Design the housing that holds a climbing pinion to its rack at one corner of a lift carrier. Datum: the pinion's axis, x toward the rack, y up, z = 0 on the outer face of the carrier's plate.

- Plate: 15 mm thick with an 80 mm hole, and two M10 threads for the block at x = -25, y = ±80. A gearmotor behind it fills 4 mm of that hole; its four M10 threads lie at x = ±24, y = ±52.
- Shaft: two 6207 bearings (72 x 17 mm); the pinion's teeth start at z = 62.
- Rack: x = 36 to 76, z = 62 to 102.
- Guidance: three stud rollers, 32 x 14 mm, M12 x 1.5, each with 0.5 mm of play. One runs behind the rack, two on the face toward the carrier.
- Post: a flange fills z = 22 to 27 from x = 93 outward; its web is at x = 138.

The tooth load is 5.3 kN, or 10.7 kN if another corner fails. We build 800 a year, for dry, dusty halls.

One block, milled from 6061-T6, carries both bearings and all three rollers, so the pinion's distance from the rack doesn't depend on a welded frame.

It is 60 mm thick, which leaves 2 mm to the rack. A 5 mm spigot locates it in the plate. The bearing seats open from opposite ends, with their middles 48 mm apart. The pinion overhangs, so the outer bearing takes 5.67 kN x 78 / 48 = 9.2 kN in normal running. If another corner fails, it takes 11.4 x 78 / 48 = 18.5 kN. That is over a 6207's static rating of about 15.3 kN: the bearing still holds, but its balls can dent the races, so it must be changed after such a failure.

The rear roller must stand inside the post. A nose reaches out to x = 110.5, cut away up to z = 32 to pass the flange. The teeth push rack and pinion apart with 10.7 x tan 20° = 3.9 kN at worst. At the stud's hole that bends the 28 mm thick nose to about 26 MPa.

The side rollers screw into the block's edge at y = ±75. The gearmotor's four screws pass right through the block, and two more hold it while the motor is off.

The part in FreeCAD (millimetres):

```python
"""Bearing block. X toward the rack, Z out from the U plate. Its nose reaches into the post and carries the backing roller."""

import FreeCAD as App
import Part
from FreeCAD import Vector

ROLLER_D = 32
STUD_PITCH = 1.5
CARRIER_W = 1464
U_X = 433
U_T = 15
LIFT_MODULE = 4
LIFT_TEETH = 20
RACK_X = 510
RACK_Y = 685
RACK = 40
LIFT_Y = RACK_Y + LIFT_MODULE - LIFT_MODULE * LIFT_TEETH / 2
BLOCK_T, BLOCK_HALF, BLOCK_PILOT, BLOCK_EDGE, SIDE_ROLLER_Z = RACK_X - 2 - U_X - U_T, 95, 5, 52, 75
ROLLER_PLAY = 0.5
BACK_ROLLER = RACK_Y + RACK + ROLLER_PLAY + ROLLER_D / 2 - LIFT_Y
SIDE_ROLLER = RACK_X - ROLLER_PLAY - ROLLER_D / 2 - U_X - U_T
GEARMOTOR_HOLES, BLOCK_SCREWS = [(u, v) for u in (-24, 24) for v in (-52, 52)], [(-25, -80), (-25, 80)]
PILOT_D, PILOT_PLAY = 80, 0.15
POST_X = 520
POST = (100, 50)
POST_WALL = 5
BEARINGS = {"6002": (15, 32, 9), "6804": (20, 32, 7), "6204": (20, 47, 14), "3205": (25, 52, 20.6), "6006": (30, 55, 13), "6207": (35, 72, 17)}
PITCH = {3: 0.5, 4: 0.7, 5: 0.8, 6: 1, 8: 1.25, 10: 1.5, 12: 1.75, 16: 1.5}
CLEAR = {3: 3.4, 4: 4.5, 5: 5.5, 6: 6.6, 8: 9, 10: 11, 12: 13}
SEAT = 0.012
LEAD_IN = 0.5
BONDED, BOND_GAP = ("3205", "6002", "6006", "6207"), 0.02  # these outer rings sit in retaining compound, which leaves the balls their play
UP = Vector(0, 0, 1)
DOWN = Vector(0, 0, -1)
ALONG = Vector(1, 0, 0)
SIGNS = (-1, 1)


def block(x, y, z):
    return Part.makeBox(x[1] - x[0], y[1] - y[0], z[1] - z[0], Vector(x[0], y[0], z[0]))


def drill(shape, spots, into, d, depth, sink=0, core=0):
    """Holes from these spots. sink: the countersink's diameter; core: a blind hole's tap drill, which goes on to its point."""
    deeper = depth + 3 * (d - core)
    tools = []
    for spot in spots:
        start = Vector(*spot)
        tools.append(Part.makeCylinder(d / 2, depth, start, into))
        if sink:
            tools.append(Part.makeCone(sink / 2, d / 2, (sink - d) / 2, start, into))
        if core:
            tools.append(Part.makeCylinder(core / 2, deeper, start, into))
            tools.append(Part.makeCone(core / 2, 0, 0.3 * core, start + into * deeper, into))
    return shape.cut(tools)


def tap(shape, spots, into, m, depth, pitch=None):
    return drill(shape, spots, into, m, depth, core=round(m - (pitch or PITCH[m]) + 0.01, 1))


def bore(shape, spots, into, d, depth):
    """A seat with its lead-in."""
    return drill(shape, spots, into, d, depth, sink=d + 2 * LEAD_IN)


def at_z(points, z=0):
    return [(x, y, z) for x, y in points]


def seat_for(bearing):
    """Diameter and depth of the bore for an outer ring that stands still."""
    _, outside, width = BEARINGS[bearing]
    return outside + BOND_GAP if bearing in BONDED else outside - SEAT, width


seat, width = seat_for("6207")
half = [(-46, BLOCK_HALF), (BLOCK_EDGE, BLOCK_HALF), (BLOCK_EDGE, 30), (BACK_ROLLER + 18, 18)]
corners = [*half, *[(x, -y) for x, y in reversed(half)]]
points = [Vector(*p) for p in at_z(corners[::-1])]
housing = Part.Face(Part.makePolygon([*points, points[0]])).extrude(UP * BLOCK_T)
housing = housing.makeFillet(11, [e for e in housing.Edges if abs(e.CenterOfMass.z - BLOCK_T / 2) < 0.01])
housing = housing.cut(block((CARRIER_W / 2 - LIFT_Y - 5, 150), (-50, 50), (0, POST_X - POST[0] / 2 + POST_WALL + 5 - U_X - U_T)))
housing = housing.fuse(Part.makeCylinder((PILOT_D - PILOT_PLAY) / 2, BLOCK_PILOT, Vector(0, 0, -BLOCK_PILOT))).removeSplitter()
housing = drill(housing, [(0, 0, BLOCK_T)], DOWN, 64, BLOCK_T + BLOCK_PILOT)
housing = bore(housing, [(0, 0, BLOCK_T)], DOWN, seat, width)
housing = bore(housing, [(0, 0, -BLOCK_PILOT)], UP, seat, width)
housing = drill(housing, at_z(GEARMOTOR_HOLES + BLOCK_SCREWS, BLOCK_T), DOWN, CLEAR[10], BLOCK_T)
housing = drill(housing, [(BACK_ROLLER, 0, BLOCK_T)], DOWN, 12, BLOCK_T)
housing = tap(housing, [(BLOCK_EDGE, s * SIDE_ROLLER_Z, SIDE_ROLLER) for s in SIGNS], ALONG * -1, 12, 20, STUD_PITCH)

result = housing.removeSplitter()
Part.show(result)
```
